The emergency stop of our floor robot goes on the hood's rear shoulder. A button mounted straight on the surface would stick out so far that the robot could back it into a wall. I need a mount that prevents this and still lets anyone hit it with a flat hand.

The hood is 3 mm ABS, curved, and can be cut open. The button's axis leaves it pointing backward and 33.5 degrees up. The rear bumper's face is 36 mm behind the point where the axis meets the hood, and gives way by 7 mm when pushed.

The button fits a 22.5 mm hole. Its head is 40 mm across with an edge rounded to 9 mm, its top stands 39 mm above the mounting face, it travels 5 mm, and it is released by a twist. People will slap it hard. One per robot, 200 a year.

Mounted on the surface, the head would reach about 40 mm back, past the bumper's 36 mm. Sunk by 22 mm along its axis it reaches about 22 mm, and stays inside even when the bumper has given its 7 mm.

It must not sink further: the head now stands about 15 mm above the rim, three times its travel, so a flat palm presses it fully.

The well is 60 mm outside with 2 mm walls. That leaves 8 mm round the head for the fingers that twist it free. The floor, which takes the button, is 3 mm thick.

A flange 68 mm across and 2 mm thick lies on the outside of the hood and follows its curve. A slap therefore presses the flange onto the hood and doesn't pull on the glue.

That curved flange would be awkward to machine, so the piece is sintered in PA12, and dyed yellow to mark the stop.

The model, in CadQuery:

```python
"""Stop button well. Keeps the stop button inside the bumper's line; its head stands three strokes above the rim, for a flat hand.

The origin lies on the floor under the middle of the robot's drive axle; +y points to the rear and +z up.
"""

import math
import cadquery as cq

WALL = 3  # of the formed covers
DRAFT = 1  # of the hood's walls, in degrees
HALF_W, NOSE, TAIL, CORNER = 245, 360, 392, 125  # from the drive axle
SEAM, BROW, TOP = 278, 430, 550
SHOULDER = 88  # how far the crown rounds in from the flanks
RAKE, RAKE_EASE = 0.4, 15  # how much further it leans back at the front, and over what height that sets in
VISOR_T = 2
VISOR_GAP = 0.2
BUTTON_HOLE = 22.5
STOP_Y, STOP_Z, STOP_LEAN, WELL_D, WELL_DEEP = 366.7, 510, 33.5, 60, 22  # on the rear shoulder
SMALL_WALL = 2


def sin(angle):
    return math.sin(math.radians(angle))


def cos(angle):
    return math.cos(math.radians(angle))


def tan(angle):
    return math.tan(math.radians(angle))


STOP_WELL = cq.Plane(origin=(0, STOP_Y, STOP_Z), xDir=(-1, 0, 0), normal=(0, cos(STOP_LEAN), sin(STOP_LEAN)))


def rod(d, z0, z1):
    return cq.Workplane(STOP_WELL).workplane(offset=z0).circle(d / 2).extrude(z1 - z0)


def solve(function, low, high):
    """Where a rising function passes zero."""
    for _ in range(50):
        middle = (low + high) / 2
        low, high = (middle, high) if function(middle) < 0 else (low, middle)
    return low


def crown_inset(z, rake, sink):
    """How far the crown, sunk by a wall, stands in from the seam at height z."""

    def point(turn):
        high, rise = TOP - BROW, (TOP - BROW) * sin(turn)
        slant = math.hypot(rise, RAKE_EASE)
        way_in, way_up = SHOULDER * sin(turn) + rake * rise / slant * high * cos(turn), high * cos(turn)
        norm = math.hypot(way_in, way_up)
        return (BROW - SEAM) * tan(DRAFT) + SHOULDER * (1 - cos(turn)) + rake * (slant - RAKE_EASE) + sink * way_up / norm, BROW + rise - sink * way_in / norm

    return point(solve(lambda turn: point(turn)[1] - z, 0, 90))[0]


def body_plan(z, side, front):
    y0, y1 = front - NOSE, TAIL - side
    plan = cq.Sketch().rect(2 * (HALF_W - side), y1 - y0).vertices().fillet(CORNER - side)
    return plan.moved(cq.Location(cq.Vector(0, (y0 + y1) / 2, z)))


def hood_crown(sink):
    """The hood's crown as a solid, from the brow up, with its faces sunk by so much."""
    heights = [BROW + (TOP - sink - BROW) * sin(k * 7.5) for k in range(13)]
    crown = [body_plan(z, crown_inset(z, 0, sink), crown_inset(z, RAKE, sink)) for z in heights]
    return cq.Workplane("XY").placeSketch(*crown).loft()


rim = rod(WELL_D + 8, -WELL_DEEP, 5).cut(hood_crown(-VISOR_GAP))
well = (
    rod(WELL_D, -WELL_DEEP - WALL, 5)
    .union(rim)
    .intersect(hood_crown(-VISOR_GAP - VISOR_T))
    .cut(rod(WELL_D - 2 * SMALL_WALL, -WELL_DEEP, 5))
    .cut(rod(BUTTON_HOLE, -WELL_DEEP - WALL, 0))
)

result = well
```
